- Keeps solder and flux off the rail and belt under a soldering robot's moving table.
- It can be held only at its two ends, since the table's saddle wraps round it and runs along it.
- Datum: the supports' top faces. The supports are 448 mm apart, 12 mm long and 140 mm wide, each with M3 threads 64 mm either side of the centreline.
- Saddle: a channel 150 mm wide, its floor 1 mm below the datum. The table's underside passes 9 mm above the datum, also over the screws, whose heads are 1.65 mm high.
- Load: a hand leaning with 150 N in the middle while the machine stands still. The cover must spring back.
- 200 a year.

The difficulty is a 448 mm span in a 9 mm gap. A flat 2.5 mm sheet, 146 wide, has I = 190 mm⁴ and would sag FL³/48EI = 21 mm under the hand.

I put the metal at the long edges: 16 mm wide and 6.5 mm thick, with 2.5 mm between them. That gives about 1,360 mm⁴ and a sag of 3 mm. The stress is 150 × 448/4 × 4.4/1,360 = 54 MPa, so it springs back. The section is constant, which makes it an extrusion in 6063-T6, sawn to 465 mm and drilled in a jig.

With a screw head on top the height is 6.5 + 1.65 = 8.15 mm, which leaves 0.85 mm under the table before coating. The width leaves 2 mm to the saddle on each side. The end edges are broken by 0.2 mm before powder coating, because hands and wiping cloths meet them.

CAD program (OpenSCAD, mm):

```openscad
/*
X cover. Held at its ends only; the thick edges carry a leaning hand.

z = 0 is the cover's top; the supports' top faces lie at z = -6.5, with their middles at y = 79 and 527.
*/

$fn = 96;
eps = 0.01;

function pm(half, about = 0) = [about - half, about + half];

CLEAR = 3.4;  // M3, ISO 273 medium
EDGE_BREAK = 0.2;  // on the cut edges of sheets and profiles that are too large to tumble
X_TRAVEL = 300;
TABLE_Y = 153;
RUN_OUT = 3;
BASE_DEPTH = 535;
BUFFER_LONG = 10;
X_MIDDLE = TABLE_Y + X_TRAVEL / 2;
SADDLE_HALF = 55;
X_COVER_HALF = 73;
X_COVER_Z = [121, 127.5];
X_COVER_FRONT = 70;
STAY_THICK = 12;
X_COVER_HIGH = X_COVER_Z[1] - X_COVER_Z[0];
X_COVER_SKIN = 2.5;
X_COVER_EDGE = 16;
STAYS_Y = pm(X_TRAVEL / 2 + RUN_OUT + SADDLE_HALF + BUFFER_LONG + STAY_THICK / 2, X_MIDDLE);
X_COVER_SCREWS = pm(64);

TOP_R = 2;
FOOT_R = 0.5;
INNER_R = 3;

function arc(u, v, r, from, to) =
    let (steps = $fn / 4)
    [for (i = [0:steps]) let (a = from + (to - from) * i / steps) [u + r * cos(a), v + r * sin(a)]];

// The corners of an outline that is symmetric about its second axis.
function both_sides(half) =
    concat(half, [for (i = [len(half) - 1:-1:0]) [-half[i][0], half[i][1]]]);

// Outline in (x, z), clockwise from the top; inset moves it into the material.
function cover_section(inset = 0) =
    let (inner = X_COVER_HALF - X_COVER_EDGE)
    both_sides(concat(
        arc(X_COVER_HALF - TOP_R, -TOP_R, TOP_R - inset, 90, 0),
        arc(X_COVER_HALF - FOOT_R, -X_COVER_HIGH + FOOT_R, FOOT_R - inset, 0, -90),
        arc(inner + FOOT_R, -X_COVER_HIGH + FOOT_R, FOOT_R - inset, -90, -180),
        arc(inner - INNER_R, -X_COVER_SKIN - INNER_R, INNER_R + inset, 0, 90)
    ));

// The section from front to back, with its end edges chamfered.
module profile(front, back, edge) {
    rings = [[front, edge], [front + edge, 0], [back - edge, 0], [back, edge]];  // y, inset
    n = len(cover_section());
    last = len(rings) - 1;

    polyhedron(
        points = [for (ring = rings) for (p = cover_section(ring[1])) [p[0], ring[0], p[1]]],
        faces = concat(
            [[for (i = [0:n - 1]) i]],
            [for (k = [0:last - 1]) for (i = [0:n - 1])
                let (j = (i + 1) % n)
                [k * n + j, k * n + i, (k + 1) * n + i, (k + 1) * n + j]],
            [[for (i = [n - 1:-1:0]) last * n + i]]
        ),
        convexity = 4
    );
}

difference() {
    profile(X_COVER_FRONT, BASE_DEPTH, EDGE_BREAK);

    for (x = X_COVER_SCREWS, y = STAYS_Y)
        translate([x, y, -X_COVER_HIGH - eps])
            cylinder(d = CLEAR, h = X_COVER_HIGH + 2 * eps);
}
```
